In a four-cavity injection mould this slide carries four water-cooled core pins 35 mm in and out, and we build ten a year. Take y outward from the front of the 20 mm plate that holds the pins against the slide, and z up from the sole: the pins lie at x ±31 and ±109, z 30, in sockets that push back with 123 kN in all. Two 22 mm drive pins, leaning 25 degrees, cross z 60 at x ±70, y 42, and a fixed wedge locks the slide from behind. It runs between gibs 300 mm apart that reach over its ends, along a 20 mm key standing 5 mm above the sole at x 0, and is held open by sprung balls at x ±24, y 52. Beside the balls, at x ±45, y 52, the 10 mm heads of two stop screws stand 5.5 mm above the sole. Water at 6 bar comes by two R1/4 nipples on the outer face; no drilling may exceed ten diameters.

The slide is milled from a block of prehardened 42CrMo4. Its back slopes at 27 degrees, 2 more than the drive pins, so the wedge lets go before the pins pull. A recess in the slope takes three wear plates that stand 1 mm out.

The drive holes are 23 mm, with flared mouths to catch the pins. Lips 8 mm high reach 3.5 mm under the gibs; the body is 299.5 mm wide and leaves 0.25 mm a side for heat. The sole has a 20.05 mm groove for the key, dimples for the balls and slots for two stop screws.

One water hole across the slide would be far too deep. Plugged 12.5 mm drillings from each end reach the inner wells, 115 mm in, and two 8 mm drillings at 40 degrees meet in a V to join these. Slots in the wells' floors hold the baffles that send water up each pin. The nipples' feeds rise at 10 degrees to the end drillings.

CAD program (FreeCAD, mm):

```python
"""Rear slide."""

import FreeCAD as App
import Part
from FreeCAD import Vector
from math import cos, radians, sin, tan


def pair(x, y):
    return [(-x, y), (x, y)]


X, Y, Z = Vector(1, 0, 0), Vector(0, 1, 0), Vector(0, 0, 1)
PLAY = 0.05
EDGE = 1.5
G14 = 13.157
PLUG = 14
PITCH = {5: 0.8, 8: 1.25, G14: 1.337, PLUG: 1.5}
THREAD = {8: 16, G14: 11, PLUG: 13}  # depths of blind threads
LENGTH = 450
INSERT_W = 96
CAVITIES = [-109, -31, 31, 109]
CORNER_R = 6
WATER_D = 8
CROSS_D = PLUG - PITCH[PLUG]
SEAL_DEPTH = 1.5
WELL_D, WELL_DEPTH, WELL_SEAL_D, SLIDE_WATER_Y = 13, 19, 18, 31  # a well behind each core pin, on the slide's cross drillings
FEED_ANGLE, LINK_ANGLE = 10, 40  # drillings rise from the nipples; a V joins the inner wells, in place of one gun-drilled hole
LINK_SPOT_D, LINK_SPOT_L = 9.5, 20  # each leg of the V starts on a spot face, sunk through its well inside the O-ring's seat
TONGUE_W, TONGUE_L, TONGUE_SLOT = 8, 2, 1.6  # the baffle's tongue stands in a slot in the well's floor
WIDTH, LEAD = 300, 0
TRAVEL, RETAINER_T = 35, 20  # 2 more than the core pins reach into the moulding; both slides are given the same
SIDE_PLAY = 0.25  # room to grow between the gibs; the centre key guides
HALF_WIDTH = WIDTH / 2 - SIDE_PLAY
SLIDE_L, SLIDE_H, AXIS_H, LIP_W, LIP_H = 102, 60, 30, 3.5, 8
PIN_ANGLE, ANGLE_D, ANGLE_MOUTH_D, ANGLE_HOLES = 25, 23, 27, pair(70, 42)
HEEL_ANGLE, HEEL_Y, LEDGE_H, HEEL_THREAD = PIN_ANGLE + 2, 74, 30, 9
HEEL_BREAK = EDGE / (1 - tan(radians(HEEL_ANGLE)))  # depth of the chamfer along the heel's top
HEEL_FOOT = HEEL_Y + (SLIDE_H - LEDGE_H) * tan(radians(HEEL_ANGLE))
HEEL_W = 20
HEEL_T = 5
HEEL_SUNK = 4
HEEL_AT = 16.5
HEEL_PLATES, HEEL_SCREWS = [-88.5, 0, 88.5], [-26.5, 0, 26.5]
SLIDE_LIFT, SLIDE_LIFT_THREAD = (0, 95), 14  # M8, for the stud of a T-handle
NIPPLE_INSET, NIPPLE_H = 22, 15
SCREW_INSET = 13
SCREW_ROWS = [14, 50]
SLIDE_DOWELS = pair(89, 14)
SLIDE_DOWEL_D = 6
SLIDE_DOWEL_DEPTH = 11
KEY_W = 20
KEY_PROUD = 5
KEYWAY_L = 100
KEYWAY_H = KEY_PROUD + 0.5
STOP_Y, OVERRUN = 135, 0.5  # stop screws and ball plungers; the stops lie a little past the detents
STOP_X, STOP_HEAD_D, STOP_SLOT_W, STOP_SLOT_H = 45, 10, 12, 6.5
PLUNGER_X = 24
BALL_D = 8
BALL_RISE = 1.5
DIMPLE_D = 2 * (BALL_RISE + BALL_D / 2 * (2**0.5 - 1))
HEEL = App.Placement(  # x along the heel, y down its slope, z out of it
    Vector(0, HEEL_Y + HEEL_AT * sin(radians(HEEL_ANGLE)), SLIDE_H - HEEL_AT * cos(radians(HEEL_ANGLE))),
    App.Rotation(X, HEEL_ANGLE - 90),
)


def at(points, z, way=App.Rotation()):
    """Places at one height, each turned the same way."""
    return [App.Placement(Vector(x, y, z), way) for x, y in points]


def on_face(points, y, way):
    """Places (x, z) on an upright face."""
    return [App.Placement(Vector(x, y, z), way) for x, z in points]


DOWN = App.Rotation(X, 180)
TO_RIGHT, TO_LEFT = App.Rotation(Y, 90), App.Rotation(Y, -90)
TO_REAR, TO_FRONT = App.Rotation(X, -90), App.Rotation(X, 90)


def tap_drill(size):
    return round(size - PITCH[size], 1)


def drill_depth(size, depth=None):
    return (depth or THREAD[size]) + 3 * PITCH[size]


def placed(shape, places):
    """A copy of the shape at each place."""
    copies = []
    for place in places:
        copy = shape.copy()
        copy.Placement = place
        copies.append(copy)
    return copies


def bores(places, *profile):
    """Round cutters, each turned from a half profile of (radius, height) below its place."""
    outline = Part.makePolygon([Vector(r, 0, z) for r, z in [(0, 0), *profile, (0, 0)]])
    cutter = Part.Face(outline).revolve(Vector(0, 0, 0), Z, 360)
    return placed(cutter, places)


def holes(places, d, depth):
    return bores(places, (d / 2, 0), (d / 2, -depth), (0, -depth))


def tapped(places, size, depth=None):
    thread, drill = depth or THREAD[size], drill_depth(size, depth)
    r = tap_drill(size) / 2
    return bores(places, (size / 2, 0), (size / 2, -thread), (r, -thread), (r, -drill), (0, -drill))


def drilled(places, d, depth, point=0.3):
    """Holes that end in the drill's point, whose length is a share of the diameter."""
    return bores(places, (d / 2, 0), (d / 2, -depth), (0, -depth - point * d))


def countersinks(places, d):
    return bores(places, (d / 2, 0), (0, -d / 2))


def slots(places, length, width, height):
    """Round-ended cutters, long in y, each rising from its place."""
    r = width / 2
    y = length / 2 - r
    outline = Part.Wire([
        Part.LineSegment(Vector(r, -y, 0), Vector(r, y, 0)).toShape(),
        Part.Arc(Vector(r, y, 0), Vector(0, y + r, 0), Vector(-r, y, 0)).toShape(),
        Part.LineSegment(Vector(-r, y, 0), Vector(-r, -y, 0)).toShape(),
        Part.Arc(Vector(-r, -y, 0), Vector(0, -y - r, 0), Vector(r, -y, 0)).toShape(),
    ])
    return placed(Part.Face(outline).extrude(Vector(0, 0, height)), places)


RETAINER_SCREWS = [(x * (WIDTH / 2 - SCREW_INSET), z) for z in SCREW_ROWS for x in (-1, 0, 1)]
OPEN_Y = INSERT_W / 2 + LEAD + TRAVEL  # the open slide's distance from the middle of the mould
DETENT_Y = STOP_Y - OPEN_Y  # where stop screws and plungers meet the open slide
# length and middle of the slot in which a stop screw's head runs
STOP_SLOT_L = OVERRUN + TRAVEL + STOP_SLOT_W + 1
STOP_SLOT_Y = DETENT_Y - OVERRUN - STOP_HEAD_D / 2 + STOP_SLOT_L / 2

HEEL_HOLES = [(x + dx, 0) for x in HEEL_PLATES for dx in HEEL_SCREWS]
CORE_PLACES = [(x, AXIS_H) for x in CAVITIES]
WELLS = on_face(CORE_PLACES, RETAINER_T, TO_FRONT)
LINK_TURNS = [-LINK_ANGLE, LINK_ANGLE]
LINKS = [
    well * App.Placement(Vector(0, 0, -SEAL_DEPTH), App.Rotation(Y, turn))
    for well, turn in zip(WELLS[1:3], LINK_TURNS)
]
LINK_L = CAVITIES[2] / sin(radians(LINK_ANGLE)) + 2
FEED_L = (SLIDE_L - SLIDE_WATER_Y) / cos(radians(FEED_ANGLE))

SLIDE_PLUGS = [
    App.Placement(Vector(x, y, AXIS_H), TO_RIGHT if x > 0 else TO_LEFT) for x, y in pair(HALF_WIDTH, SLIDE_WATER_Y)
]
SLIDE_CROSS_L = HALF_WIDTH - CAVITIES[2] - WELL_D / 4  # from the slide's end into the inner well
SLIDE_PORTS = on_face(pair(WIDTH / 2 - NIPPLE_INSET, NIPPLE_H), SLIDE_L, TO_REAR)
SLIDE_FEEDS = [
    App.Placement(Vector(0, 0, -1), App.Rotation())
    * port
    * App.Placement(Vector(0, 0, 0), App.Rotation(X, -FEED_ANGLE))
    for port in SLIDE_PORTS
]

profile = [
    (RETAINER_T, 0),
    (SLIDE_L, 0),
    (SLIDE_L, LEDGE_H - EDGE),
    (SLIDE_L - EDGE, LEDGE_H),
    (HEEL_FOOT, LEDGE_H),
    (HEEL_Y - EDGE + HEEL_BREAK, SLIDE_H - HEEL_BREAK),
    (HEEL_Y - EDGE, SLIDE_H),
    (RETAINER_T, SLIDE_H),
    (RETAINER_T, 0),
]
slide = Part.Face(Part.makePolygon([Vector(-HALF_WIDTH, y, z) for y, z in profile])).extrude(
    Vector(2 * HALF_WIDTH, 0, 0)
)
lips = Part.makeBox(
    WIDTH + 2 * LIP_W, SLIDE_L - RETAINER_T, LIP_H, Vector(-WIDTH / 2 - LIP_W, RETAINER_T, 0)
)
slide = slide.fuse(lips).removeSplitter()

heel_recess = Part.makeBox(
    LENGTH, HEEL_W + 2 * PLAY, HEEL_T, Vector(-LENGTH / 2, -HEEL_W / 2 - PLAY, -HEEL_SUNK)
)
heel_recess.Placement = HEEL
heel_corner = Part.Face(  # chamfers at the heel's top corners
    Part.makePolygon([
        Vector(HEEL_SUNK, 0, 0),
        Vector(0, 0, HEEL_SUNK),
        Vector(-HEEL_SUNK, 0, 0),
        Vector(0, 0, -HEEL_SUNK),
        Vector(HEEL_SUNK, 0, 0),
    ])
).extrude(Vector(0, -2 * HEEL_AT, 0))
slide = (
    slide.cut(heel_recess)
    .cut(placed(heel_corner, [HEEL * p for p in at(pair(HALF_WIDTH, 0), 0)]))
    .cut(tapped([HEEL * p for p in at(HEEL_HOLES, -HEEL_SUNK)], 5, HEEL_THREAD))
)

angle_pin = Part.makeCylinder(ANGLE_D / 2, 3 * SLIDE_H, Vector(0, 0, -1.5 * SLIDE_H))
slide = (
    slide.cut(placed(angle_pin, at(ANGLE_HOLES, SLIDE_H, App.Rotation(X, PIN_ANGLE))))
    .cut(countersinks(at(ANGLE_HOLES, SLIDE_H), ANGLE_MOUTH_D))  # lead-ins
    .cut(tapped(at([SLIDE_LIFT], LEDGE_H), 8, SLIDE_LIFT_THREAD))
    .cut(tapped(on_face(RETAINER_SCREWS, RETAINER_T, TO_FRONT), 8))
    .cut(holes(on_face(SLIDE_DOWELS, RETAINER_T, TO_FRONT), SLIDE_DOWEL_D, SLIDE_DOWEL_DEPTH))
)

# sole: keyway, stop slots and detent dimples
keyway = Part.makeBox(KEY_W + PLAY, KEYWAY_L, KEYWAY_H, Vector(-(KEY_W + PLAY) / 2, 0, 0))
uprights = [e for e in keyway.Edges if abs(e.Vertexes[0].Z - e.Vertexes[1].Z) > 1]
keyway = keyway.makeFillet(CORNER_R, uprights)
stop_slots = slots(at(pair(STOP_X, STOP_SLOT_Y), 0), STOP_SLOT_L, STOP_SLOT_W, STOP_SLOT_H)
slide = (
    slide.cut(keyway)
    .cut(stop_slots)
    .cut(countersinks(at(pair(PLUNGER_X, DETENT_Y), 0, DOWN), DIMPLE_D))
)

# water runs from one nipple through the four core pins in turn to the other
tongue_slots = slots(
    on_face(CORE_PLACES, RETAINER_T + WELL_DEPTH, TO_REAR), TONGUE_W + TONGUE_SLOT, TONGUE_SLOT, TONGUE_L
)
slide = (
    slide.cut(tapped(SLIDE_PORTS, G14))
    .cut(drilled(SLIDE_FEEDS, WATER_D, FEED_L))
    .cut(holes(SLIDE_PLUGS, PLUG, THREAD[PLUG]))  # a thread for each cross drilling's plug
    .cut(drilled(SLIDE_PLUGS, CROSS_D, SLIDE_CROSS_L))
    .cut(holes(LINKS, LINK_SPOT_D, LINK_SPOT_L))
    .cut(drilled(LINKS, WATER_D, LINK_L, point=0.18))  # a 140 degree drill
    .cut(holes(WELLS, WELL_D, WELL_DEPTH))
    .cut(holes(WELLS, WELL_SEAL_D, SEAL_DEPTH))
    .cut(tongue_slots)
)

result = slide.removeSplitter()
Part.show(result)
```
